The belly skin of a drone's body is a 0.4 mm plastic face and needs a lining on its starboard side, to keep it flat between the frames; 200 are needed a year. Measure outboard from the centreline and aft from the main frame's rear face. The bay wall's outer face is at 103 mm outboard and the boom rib at 348; the rear frame stands 207 aft. A belly panel's frame, 103 mm wide and 131 long, is centred at 261 outboard and 112 aft, and must stay free. A 4 mm drain hose passes down through the skin at 164 outboard and 163 aft. The skin is shaded and must hold 1.5 MPa of compression without buckling. Leads pass overhead, so keep within 10 mm of the skin. A loom runs forward from the rear frame at 309 to 335 mm outboard, then out through the boom rib, with under 7 mm free beneath it. A pylon's collar, bonded to the skin's outside, holds it from 341 mm outboard.

The skin needs many light supports, not a solid lining. I mould the core in rigid polyurethane foam as an open grid, 8 mm deep, that follows the curved belly and is bonded to it.

Ribs are 3.1 mm thick at their thinnest and grow to about 3.8 mm where the belly is steep, as each pocket is drafted from just below its own lowest point; their pitch is 50 mm along the span and 32 mm across it. The widest strip between them is then 28.9 mm, and a 0.4 mm ASA face buckles there at 7,850 × (0.4 / 28.9)² = 1.5 MPa with hinged edges.

In plan the core is a C round the panel's frame, with a few millimetres of room for it, and a leg that runs from the C's front arm to the rear frame fills its open side outboard. Without the leg, the skin would be bare for 29.5 to 33 mm inboard of the pylon's collar. This strip runs fore and aft, so the wings' bending presses across it, not along it as between the ribs, and it would hold only a quarter as much: even at 29.5 mm it would buckle at 7,850 / 4 × (0.4 / 29.5)² = 0.36 MPa, 76% short. The leg is only 5 mm deep, to pass under the loom, and has ribs at the same pitch. Its pockets are 14.3 mm wide, where the skin holds 7,850 / 4 × (0.4 / 14.3)² = 1.5 MPa even without those ribs' help. The C's rear arm is 8 mm deep and so stops short of the loom; the 7.1 mm left bare between it and the leg hold 7,850 / 4 × (0.4 / 7.1)² = 6.2 MPa. The grid is placed so that the drain hose falls inside one pocket and cuts no rib. Pockets go right through, with 0.5° of draft to leave the mould and 2 mm corner radii.

The model, in build123d:

```python
"""Starboard lower core. x = 0 is the centreline, and starboard is -x; y runs aft, with the main frame's rear face at y = -117.4; z is up."""

import functools
import math
from bisect import bisect
from build123d import *

HALF_SPAN = 1345
SWEEP = 25  # leading edge
APEX_Y = -347  # where the swept leading edges would meet
TAIL_X, NOTCH_X, ROOT_X, BEND_X, CAP_X = 83, 170, 370, 978, 1316  # corners of the trailing edge; start of the tip cap
TAIL = [(TAIL_X, 317, 234), (NOTCH_X, 208, 240), (ROOT_X, 211, 240), (BEND_X, 350, 260), (HALF_SPAN, 446, 221)]  # x, y, z
TAIL_BULGE, TAIL_SAG = 15, 7
WING = [(ROOT_X, 255, 0.11, 0.2), (BEND_X, 259, 0.11, 0.17), (CAP_X, 214, 0.09, 0), (HALF_SPAN, 210, 0.09, 0)]
REFLEX = 0.75  # share of the chord at which the camber turns; with the washout, the wing trims at cruise with neutral elevons
BODY = [(0, -312, 219, 1, 1), (50, -308, 222, 1, 0.93), (105, -295, 229, 1, 0.7), (140, -281, 235, 0.56, 0.44), (175, -264, 241, 0.13, 0.22),
        (210, -247, 246, 0.01, 0.09), (260, -224, 251, 0, 0.02), (320, -197, 254, 0, 0), (ROOT_X, APEX_Y + ROOT_X * math.tan(math.radians(SWEEP)), 255, 0, 0)]
BELLY_Z, BELLY_FRONT, BELLY_REAR = 172, -120, 95  # the flat round the payload bay
CROWN_Y, CROWN_Z = -50, 340
LAND = Pos(261, -5, 229.4) * Rot(-1, -3.5, 0)  # a flat in the lower skin for each belly panel; z points in
LAND_SIZE, LAND_FADE, LAND_MIDDLE, LAND_NORMAL = (112, 138), (26, 40), tuple(LAND.position), tuple(LAND.z_axis.direction)
SKIN = 0.4
TAIL_T = 0.85  # half thickness of the section at its tail, before the two faces close on each other
BOND = 0.15  # glue line
FIT = SKIN + BOND  # ribs and frames lie this far inside the outer surface
UPPER, LOWER = 1, -1


def straight(rows, column, x):
    i = min(max(bisect([r[0] for r in rows], x) - 1, 0), len(rows) - 2)
    a, b = rows[i], rows[i + 1]
    return a[column] + (b[column] - a[column]) * (x - a[0]) / (b[0] - a[0])


def faired(rows, column, x):
    """A curve through the rows that starts level and never overshoots them."""
    rates = [(b[column] - a[column]) / (b[0] - a[0]) for a, b in zip(rows, rows[1:])]
    slopes = [0, *(2 * p * q / (p + q) if p * q > 0 else 0 for p, q in zip(rates, rates[1:])), rates[-1]]
    i = min(max(bisect([r[0] for r in rows], x) - 1, 0), len(rows) - 2)
    step = rows[i + 1][0] - rows[i][0]
    t = (x - rows[i][0]) / step
    return (1 - t) ** 2 * ((1 + 2 * t) * rows[i][column] + t * step * slopes[i]) + t * t * ((3 - 2 * t) * rows[i + 1][column] + (t - 1) * step * slopes[i + 1])


@functools.cache
def chord_line(x):
    """y and z of the leading edge, then of the trailing edge."""
    x = abs(x)
    nose = (faired(BODY, 1, x), faired(BODY, 2, x)) if x < ROOT_X else (APEX_Y + x * math.tan(math.radians(SWEEP)), straight(WING, 1, x))
    bow = 1 - (x / TAIL_X) ** 2
    tail = (TAIL[0][1] + TAIL_BULGE * bow, TAIL[0][2] - TAIL_SAG * bow) if x < TAIL_X else (straight(TAIL, 1, x), straight(TAIL, 2, x))
    return *nose, *tail


def naca(t):
    """Half thickness of a NACA four-digit section of unit chord and thickness."""
    return 5 * (0.2969 * math.sqrt(t) - 0.126 * t - 0.3516 * t ** 2 + 0.2843 * t ** 3 - 0.1036 * t ** 4)


def flattened(x, y, z):
    """The height z of the lower surface, blended into the panel's flat."""
    (x0, y0, z0), normal, share = LAND_MIDDLE, LAND_NORMAL, 1
    for off, size, fade in zip((x - x0, y - y0), LAND_SIZE, LAND_FADE):
        share *= (1 + math.cos(math.pi * min(max((abs(off) - size / 2) / fade, 0), 1))) / 2
    return z + share * (z0 - (normal[0] * (x - x0) + normal[1] * (y - y0)) / normal[2] - z)


def contour(x, t, side):
    """y and z of the outer surface at the share t of the chord: a reflexed aerofoil, blended into belly and back."""
    x = abs(x)
    y0, z0, y1, z1 = chord_line(x)
    y, edge, z0 = y0 + (y1 - y0) * t, side * (TAIL_T - (TAIL_T - SKIN - BOND / 3) * t ** 24), z0 + side * BOND / 3
    thickness, camber = (straight(WING, k, max(x, ROOT_X)) for k in (2, 3))
    z = z0 + (z1 + edge - z0) * t + (y1 - y0) * (camber * t * (1 - t) * (REFLEX - t) + side * thickness * naca(t))
    if x >= ROOT_X:
        return y, z
    if side == LOWER:
        fore = min(max((BELLY_FRONT - y) / (BELLY_FRONT - y0), 0), 1) if y0 < BELLY_FRONT else 0
        aft = max((y - BELLY_REAR) / (y1 - BELLY_REAR), 0)
        keel = BELLY_Z + (z0 - BELLY_Z) * (1 - math.sqrt(1 - fore ** 2) + fore ** 2) / 2 + (z1 + edge - BELLY_Z) * aft ** 1.5
        return y, flattened(x, y, z + faired(BODY, 3, x) * (keel - z))
    fore, aft = min(max((CROWN_Y - y) / (CROWN_Y - y0), 0), 1), max((y - CROWN_Y) / (y1 - CROWN_Y), 0)
    crown = CROWN_Z - (CROWN_Z - z0) * (1 - (1 - fore ** 2) ** 0.7) - (CROWN_Z - z1 - edge) * aft ** 2 * (1.9 - 0.9 * aft)
    return y, z + faired(BODY, 4, x) * (crown - z)


def surface(x, y, side, depth=0.0):
    """Height of the upper or lower surface, or of the face that lies depth inside it."""
    def outer(x, y):
        y0, _, y1, _ = chord_line(x)
        return contour(x, min(max((y - y0) / (y1 - y0), 0), 1), side)[1]
    return outer(x, y) - side * depth * math.hypot(1, outer(x + 0.5, y) - outer(x - 0.5, y), outer(x, y + 0.5) - outer(x, y - 0.5))


def profile(x, side, depth=0.0, steps=28):
    """Points on one side of the section at x, from nose to tail, depth inside the outer surface."""
    points = []
    for k in range(steps + 1):
        t = (1 - math.cos(math.pi * k / steps)) / 2
        before, here, after = (Vector(x, *contour(x, min(max(t + d, 0), 1), side)) for d in (-1e-4, 0, 1e-4))
        inward = Vector(0, 1, 0) if k == 0 else Vector(0, 0, -side) if k == steps else (after - before).cross(Vector(side, 0, 0)).normalized()
        spanwise = Vector(0, *contour(x + 0.5, t, side)) - Vector(0, *contour(x - 0.5, t, side))
        points.append(here + inward * depth * (1 if k == steps else math.hypot(1, spanwise.dot(inward))))
    return points


def curve(points):
    return Edge.make_spline(points, parameters=list(range(len(points))))


BAYS = (25, TAIL_X, NOTCH_X, 205, 317, 343, ROOT_X, 680, BEND_X)  # the skin is lofted bay by bay


def spanwise_loft(section, x0, x1):
    """One solid through section(x), creased where the trailing edge has a corner."""
    corners = [x0, *sorted(s * c for c in BAYS for s in (-1, 1) if x0 < s * c < x1), x1]
    faces = []
    for a, b in zip(corners, corners[1:]):
        count = 4 if a >= ROOT_X or b <= -ROOT_X else max(round((b - a) / 11), 4)
        bay = Solid.make_loft([section(a + (b - a) * k / count) for k in range(count + 1)])
        creases = [x for x in (a, b) if x0 < x < x1]
        faces += [f for f in bay.faces() if not any(all(abs(v.X - x) < 1e-3 for v in f.vertices()) for x in creases)]
    return Solid(Shell(faces)).fix()


@functools.cache
def layer(side, x0, x1, outer=0.0, inner=SKIN):
    """The skin on one side between x0 and x1, or a layer that follows it between two depths."""
    def section(x):
        a, b = (curve(profile(x, side, d) if outer == 0 else profile(x, side, d)[2:-3]) for d in (outer, inner))
        return Wire([a, Edge.make_line(a @ 1, b @ 1), b, Edge.make_line(b @ 0, a @ 0)])
    return spanwise_loft(section, x0, x1)


@functools.cache
def room(x0, x1, depth=FIT, short=3):
    """All that lies more than depth inside the outer surface; short is the number of profile points left off at the thin trailing edge."""
    def section(x):
        top, bottom = (profile(x, side, depth)[:-short if depth > 0 else None] for side in (UPPER, LOWER))
        round_nose = curve([*top[:0:-1], (top[0] + bottom[0]) / 2, *bottom[1:]])
        return Wire([round_nose, Edge.make_line(bottom[-1], top[-1])])
    return spanwise_loft(section, x0, x1)


CUT, KEEP = Mode.SUBTRACT, Mode.INTERSECT
TALL = (150, 360)  # clears the body above and below


def pm(half):
    return -half, half


def outline(corners, radius=0.0):
    with BuildSketch() as sketch:
        add(Face(Wire.make_polygon(corners)))
        if radius:
            fillet(sketch.vertices(), radius)
    return sketch.sketch


BOARD = 2
BOOM_X = 354
BOX_W = 200
BOX_L = 102
BOX_PLAY = 0.7
BAY_Y = -14
BAY_X, BAY_FRONT, BAY_REAR = BOX_W / 2 + BOX_PLAY, BAY_Y - BOX_L - 2 * BOX_PLAY, BAY_Y + BOX_L + 2 * BOX_PLAY
FRAME_X = BOOM_X - 6 - BOND
LATCH_OUTLET = Pos(164, 46)
PANEL_W = 102
EAR_R = 6
EAR_XY = [(x, y) for x in pm(PANEL_W / 2 - EAR_R) for y in pm(PANEL_W / 2 + 8)]
CORE_RIB = 3.1
CORE_PITCH = 16
POCKET_R = 2
LINING_RIB = {UPPER: 3.5, LOWER: CORE_RIB}  # thickness of the ribs in the cores that line one face
LOWER_CORE = 8
LEG_CORE = 5  # depth of the leg under the loom
LOWER_GRID = (50, 2 * CORE_PITCH)
CORE_R = 3
CORE_PLAY = 0.4
CORE_DRAFT = 0.5
BAY_CORE_Y = (BAY_FRONT + 3, BAY_REAR - CORE_PLAY)
RIB_SLOT = (FRAME_X - CORE_PLAY, BOOM_X + 7)


def core_span(plan):
    box = plan.bounding_box()
    return math.floor(box.min.X) - 15, min(math.ceil(box.max.X) + 15, HALF_SPAN)


def heights(plan, side, depth):
    """Lowest and highest point of a face over the plan's edge."""
    levels = [surface(p.X, p.Y, side, depth) for p in plan.face().outer_wire().positions([k / 40 for k in range(40)])]
    return math.floor(min(levels)) - 2, math.ceil(max(levels)) + 2


def drafted(plan, z):
    with BuildPart() as solid:
        extrude(Pos(0, 0, z[0]) * plan, z[1] - z[0], dir=(0, 0, 1), taper=CORE_DRAFT)
    return solid.part


def core_blank(plan, below):
    """The plan, drawn up with draft from under the core's lower face."""
    return drafted(plan, (heights(plan, *below)[0] - 3, TALL[1] - 15))


def pocket_plans(plan, below, above, grid, pitch, rib=CORE_RIB):
    """Each pocket's row and plan. They lie on a grid, a rib apart at their foot, and are cut back to leave a rim that thins outboard to about a rib, as the core's outside is drafted from one level."""
    rim = rib + (heights(plan, *above)[1] - heights(plan, *below)[0]) * math.tan(math.radians(CORE_DRAFT))
    inside = grid.inverse() * offset(plan, -round(rim, 1) - POCKET_R)
    box, size = inside.bounding_box(), [p - rib - 2 * POCKET_R for p in pitch]
    columns, rows = (range(round(low / p), round(high / p) + 1) for low, high, p in zip(box.min, box.max, pitch))
    cells = [(j, inside & Pos(i * pitch[0], j * pitch[1]) * Rectangle(*size)) for i in columns for j in rows]
    return [(grid * Pos(0, j * pitch[1]), grid * offset(face, POCKET_R)) for j, cell in cells if cell for face in cell.faces() if face.area > 30]


def core_pocket(plan, below, above):
    return drafted(plan, (heights(plan, *below)[0], heights(plan, *above)[1]))


def lined(plan, side, depths, grid, pitch, grooves=()):
    """A core of even depth on one face: its plan, lower and upper face, pockets and grooves."""
    faces = [(side, depth) for depth in depths[::-side]]
    return plan, *faces, [core_pocket(cell, *faces) for _, cell in pocket_plans(plan, *faces, grid, pitch, LINING_RIB[side])], grooves


def foam_core(plan, below, above, pockets, grooves):
    span = core_span(plan)
    with BuildPart() as piece:
        add(core_blank(plan, below))
        add([*pockets, *grooves], mode=CUT)
        add(room(*span) if below[0] != above[0] else layer(below[0], *span, *sorted((below[1], above[1]))), mode=KEEP)
    return piece.part


@functools.cache
def lower_core():
    """On the lower face between the frames, round the panel's frame, with a shallow leg under the loom; the latch's drain passes through one of its pockets."""
    (front, rear), (x, y, _), bay = BAY_CORE_Y, LAND_MIDDLE, BAY_X + BOARD + CORE_PLAY
    (near, far), ears = [x + e for e in pm(PANEL_W / 2 + 2.5)], [y + e for e in pm(EAR_XY[-1][1] + EAR_R + 2.5)]
    leg = RIB_SLOT[0] - 11  # the leg's outboard edge, clear of the leads where they turn down by the boom rib
    plan = outline([(bay, front), (RIB_SLOT[0], front), (RIB_SLOT[0], ears[0]), (leg, ears[0]), (leg, rear), (far, rear), (far, ears[0]),
                    (near, ears[0]), (near, ears[1]), (far - 6, ears[1]), (far - 6, rear), (bay, rear)], CORE_R)
    under_loom = outline([(far - 4, ears[0] + 4), (RIB_SLOT[0], ears[0] + 4), (RIB_SLOT[0], rear + 5), (far - 4, rear + 5)])
    with BuildPart() as loom_way:  # what is taken off the top of the leg
        add(layer(LOWER, *core_span(under_loom), FIT + LEG_CORE, FIT + LOWER_CORE + 1))
        extrude(Pos(0, 0, TALL[0]) * under_loom, TALL[1] - TALL[0], dir=(0, 0, 1), mode=KEEP)
    return lined(plan, LOWER, (FIT, FIT + LOWER_CORE), LATCH_OUTLET * Pos(15, -3), LOWER_GRID, [loom_way.part])


@functools.cache
def make_port_lower_core():
    return foam_core(*lower_core())


part = make_port_lower_core()

with BuildPart() as piece:
    add(part)
    mirror(about=Plane.YZ, mode=Mode.REPLACE)

result = piece.part
```
